- Sits on an upright wrist motor of a robot and turns the large wheel of a hollow axis beside it.
- All distances are from the motor's flange face, downward.
- Shaft 22 mm across, ending at 36 mm; key 6 mm wide, 3 mm proud; M8 thread 26 mm deep in the end.
- The motor's fixed spigot, with the shaft seal in it, stands round the shaft down to 4 mm. Nothing that turns may touch it.
- The wheel has 104 teeth of module 2, 20°. Its axis is parallel, 150 mm away, and its teeth lie between 81 and 95 mm.
- The part goes in with the motor through a 102 mm bore, whose floor is at 100 mm. Nothing may touch that floor.
- 10 N m lasting, 26 N m peak, reversing, up to 3,650 rpm in oil.
- The motor is changed in the field, and this part moves to the new one.
- Make 400 a year.

With 150 mm between the axes and 104 teeth on the wheel, 46 teeth remain: 92 mm pitch diameter and 96 mm over the tips. That still passes the 102 mm bore with 3 mm all round.

The tooth load is small, 26 / 0.046 = 565 N. What counts is wear at 18 m/s, so the part is 16MnCr5, turned, hobbed and case-hardened, with the bore ground afterwards.

The teeth run from 81 to 97 mm and cover the wheel's full width. That leaves 3 mm to the floor, too little for a screw head, so the M8 head sinks into a counterbore 9 mm deep. The screw pulls the hub against the shaft's end and lets it move to another motor.

The hub is 40 mm across, 9 mm of wall round the shaft, and runs at that size right up to the teeth. A groove at the keyway's inner end gives the slotting tool its run-out.

The part in build123d (millimetres):

```python
"""A6 pinion."""

import math
from collections import namedtuple
from dataclasses import dataclass
from build123d import *

CLEARANCE = {3: 3.4, 4: 4.5, 5: 5.5, 6: 6.6, 8: 9, 10: 11, 12: 13.5, 16: 17.5, 20: 22, 24: 28}
CAP_HEAD = {3: (5.5, 2.5), 4: (7, 3), 5: (8.5, 4), 6: (10, 5), 8: (13, 6), 10: (16, 8), 12: (18, 10), 16: (24, 14)}  # ISO 4762: head, key
LEAD_IN = 0.8


@dataclass(frozen=True)
class Motor:
    """A servomotor with an IEC 60072 flange and a DIN 6885 key. Its flange lies on z = 0, the shaft points to -z."""
    square: float
    length: float
    spigot: float
    circle: float
    screw: int
    flange: float
    shaft: float
    shaft_l: float
    key: float
    centre_screw: int
    seal: tuple  # DIN 3760 shaft seal in the spigot's face, which keeps the reducer's oil out

    cap = property(lambda m: m.length - 36)  # where the resolver cap begins
    stator = property(lambda m: m.square - 30)
    rotor = property(lambda m: round(m.square * 0.5))
    stack = property(lambda m: (42, m.cap - 72))
    bearing = property(lambda m: (m.shaft + 3, 2 * m.shaft - 2, 14))
    sockets = property(lambda m: [Pos(m.square / 2, y, z) * Rot(0, 90, 0) for y, z in ((-19, m.cap - 20), (21, m.cap - 58))])


@dataclass(frozen=True)
class Reducer:
    """A two-stage cycloidal reducer with its own main bearings. The carrier's face lies on z = 0, the spur gears on top. Inner sizes"""
    carrier: float
    race: float
    body: float
    flange: float
    flange_z: tuple
    disc: float
    pins: int
    pin_circle: float
    pin: float
    throw: float
    crank: float
    module: float
    sun: int
    planet: int
    face: float
    bore: float
    case_screws: tuple  # thread, circle, count, first angle
    carrier_screws: tuple
    face_ring: float  # bore of the O-ring in the carrier's face, inside its screws

    height = property(lambda r: 28 + 4 * r.disc)
    crank_circle = property(lambda r: r.module * (r.sun + r.planet))
    bearing_z = property(lambda r: (22, r.height - 1 - r.disc))
    disc_z = property(lambda r: (24 + r.disc, 25 + 2 * r.disc))
    gear_z = property(lambda r: r.height + 2)
    journal = property(lambda r: r.crank / 2)
    eccentric = property(lambda r: r.crank * 0.75)
    ratio = property(lambda r: 1 + r.pins * r.planet / r.sun)  # case held, carrier turning


Hollow = namedtuple("Hollow", "tube bore bearing module wheel pinion face")  # a hollow axis: its tube, and the offset stage round it
Pinion = namedtuple("Pinion", "motor module teeth face reach screw")  # reach: from the motor's flange to the far end of the teeth
MAIN = Motor(190, 235, 180, 215, 12, 16, 32, 45, 10, 10, (35, 52, 7))
SMALL = Motor(126, 220, 110, 130, 8, 12, 22, 36, 6, 8, (25, 40, 7))
CASE_GAP = 8  # the case stands back from the carrier's face
RV = {
    "A1": Reducer(360, 396, 410, 480, (80, 136), 27, 52, 376, 12, 2.4, 52, 2, 64, 64, 16, 106, (16, 446, 18, 0), (16, 320, 18, 10), 109),
    "A2": Reducer(290, 322, 345, 405, (62, 90), 20, 52, 300, 10, 1.9, 48, 1.5, 20, 92, 14, 58, (12, 376, 24, 7.5), (12, 260, 16, 11.25), 200),
    "A3": Reducer(236, 262, 282, 328, (38, 62), 17, 52, 244, 8, 1.5, 40, 1.5, 17, 73, 14, 40, (10, 305, 24, 7.5), (12, 205, 18, 10), 178),
    "A5": Reducer(160, 178, 192, 232, (40, 58), 11, 40, 166, 6, 1.3, 24, 1, 22, 68, 10, 38, (8, 213, 12, 15), (10, 138, 8, 22.5), 95),
    "A6": Reducer(190, 212, 222, 256, (CASE_GAP, 68), 10, 52, 200, 6, 1.2, 24, 1, 80, 60, 10, 70, (8, 238, 8, 22.5), (8, 170, 12, 15), 74),
}
HOLLOW = {"A1": Hollow(100, 90, (120, 150, 16), 2, 144, 36, 20), "A6": Hollow(65, 58, (75, 95, 10), 2, 104, 46, 14)}
PINION = {
    "A1": Pinion(MAIN, 2, HOLLOW["A1"].pinion, 22, 74, 35),
    "A2": Pinion(MAIN, 1.5, RV["A2"].sun, 17, 176, 150),
    "A3": Pinion(MAIN, 1.5, RV["A3"].sun, 17, 173, 150),
    "A5": Pinion(SMALL, 1, RV["A5"].sun, 12, 130, 110),
    "A6": Pinion(SMALL, 2, HOLLOW["A6"].pinion, 16, 97, 65),
}


def turned(outline, plane=Plane.XY, mode=Mode.ADD, rounds=()):
    """Revolves (radius, height) points about the plane's normal; rounds: (point number, radius)."""
    with BuildSketch(Plane(plane.origin, plane.x_dir, -plane.y_dir), mode=Mode.PRIVATE) as half:
        Polygon(*outline, align=None)
        for k, radius in rounds:
            fillet(half.vertices().sort_by_distance((*outline[k], 0))[0], radius)
    return revolve(half.sketch, Axis(plane.origin, plane.z_dir), mode=mode)


def drum(d, z0, z1, plane=Plane.XY, mode=Mode.ADD, bore=0, edge=0):
    """A cylinder or ring on the plane's normal, with chamfered outer edges."""
    rim = [(d / 2 - edge, z0), (d / 2, z0 + edge), (d / 2, z1 - edge), (d / 2 - edge, z1)] if edge else [(d / 2, z0), (d / 2, z1)]
    return turned([(bore / 2, z0), *rim, (bore / 2, z1)], plane, mode)


def slab(outline, z0, z1, plane=Plane.XY, radius=0, mode=Mode.ADD, taper=0):
    """Extrudes a polygon with round corners; a point's third number is its own radius."""
    with BuildSketch(plane.offset(z0), mode=Mode.PRIVATE) as flat:
        Polygon(*[p[:2] for p in outline], align=None)
        for p in outline:
            if r := (p[2] if len(p) > 2 else radius):
                fillet(flat.vertices().sort_by_distance((*p[:2], 0))[0], r)
    return extrude(flat.sketch, abs(z1 - z0), dir=plane.z_dir * math.copysign(1, z1 - z0), taper=taper, mode=mode)


def box(x0, x1, y0, y1):
    return [(x0, y0), (x1, y0), (x1, y1), (x0, y1)]


BACKLASH = 0.11  # of the module, off each tooth


def spur(module, teeth, z0, z1, mode=Mode.ADD):
    """Involute teeth of 20 degrees, the first on +x."""
    pitch = module * teeth / 2
    base, tip, root = pitch * math.cos(math.radians(20)), pitch + module, pitch - 1.25 * module
    low = max(base, root)

    def at(r, k, way):
        roll = lambda q: math.tan(a := math.acos(min(base / q, 1))) - a
        turn = 2 * math.pi * k / teeth + way * ((math.pi / 2 - BACKLASH) / teeth + roll(pitch) - roll(r))
        return Vector(r * math.cos(turn), r * math.sin(turn), z0)

    edges = []
    for k in range(teeth):
        edges += [Edge.make_three_point_arc(*(at(r, k, way) for r in (low, pitch, tip))) for way in (-1, 1)]
        edges += [Edge.make_line(at(tip, k, -1), at(tip, k, 1)), Edge.make_line(at(root, k, 1), at(root, k + 1, -1))]
        edges += [Edge.make_line(at(root, k, way), at(low, k, way)) for way in (-1, 1) if low > root]
    return extrude(Face(Wire(edges)), z1 - z0, dir=(0, 0, 1), mode=mode, clean=False)


HUB_GAP, HUB_WALL, HUB_END = 6, 9, 8


def pinion_sizes(p):
    """Hub, stem and tip diameters, and the depth of the screw head's counterbore."""
    hub, root = p.motor.shaft + 2 * HUB_WALL, p.module * (p.teeth - 2.5)
    return hub, min(hub, math.floor(root - 0.5)), p.module * (p.teeth + 2), (p.motor.centre_screw + 1) * (root > hub)


def keyway(motor):
    """Width, reach from the axis, and inner end of a pinion's keyway."""
    return motor.key + 0.04, motor.shaft / 2 + 3.3, 2 - motor.shaft_l


def keyway_relief(motor):
    """The groove near the bore's floor into which the slotting tool runs out: diameter, from, to."""
    _, reach, inner = keyway(motor)
    return 2 * reach + 2, inner - 1, inner + 3


p = PINION["A6"]

hub, stem, tip, sink = pinion_sizes(p)
m, neck, end, hole = p.motor, -p.motor.shaft_l - HUB_END, -p.reach, CLEARANCE[p.motor.centre_screw]
with BuildPart() as part:
    spur(p.module, p.teeth, end, end + p.face)
    shank = [(hub / 2, neck), (stem / 2, neck - 3)] if stem < hub else []
    turned([(0, -HUB_GAP), (hub / 2 - 1, -HUB_GAP), (hub / 2, -HUB_GAP - 1), *shank, (stem / 2, end + p.face), (0, end + p.face)])
    turned([(0, 0), (m.shaft / 2 + LEAD_IN, 0), (m.shaft / 2 + LEAD_IN, -HUB_GAP), (m.shaft / 2, -HUB_GAP - LEAD_IN), (m.shaft / 2, -m.shaft_l),
            (hole / 2, -m.shaft_l), (hole / 2, end), (0, end)], mode=Mode.SUBTRACT)
    wide, reach, inner = keyway(m)
    slab(box(0, reach, -wide / 2, wide / 2), inner, 0, mode=Mode.SUBTRACT)
    drum(*keyway_relief(m), mode=Mode.SUBTRACT)
    if sink:
        drum(CAP_HEAD[m.centre_screw][0] + 2, end, end + sink, mode=Mode.SUBTRACT)

result = part.part
```
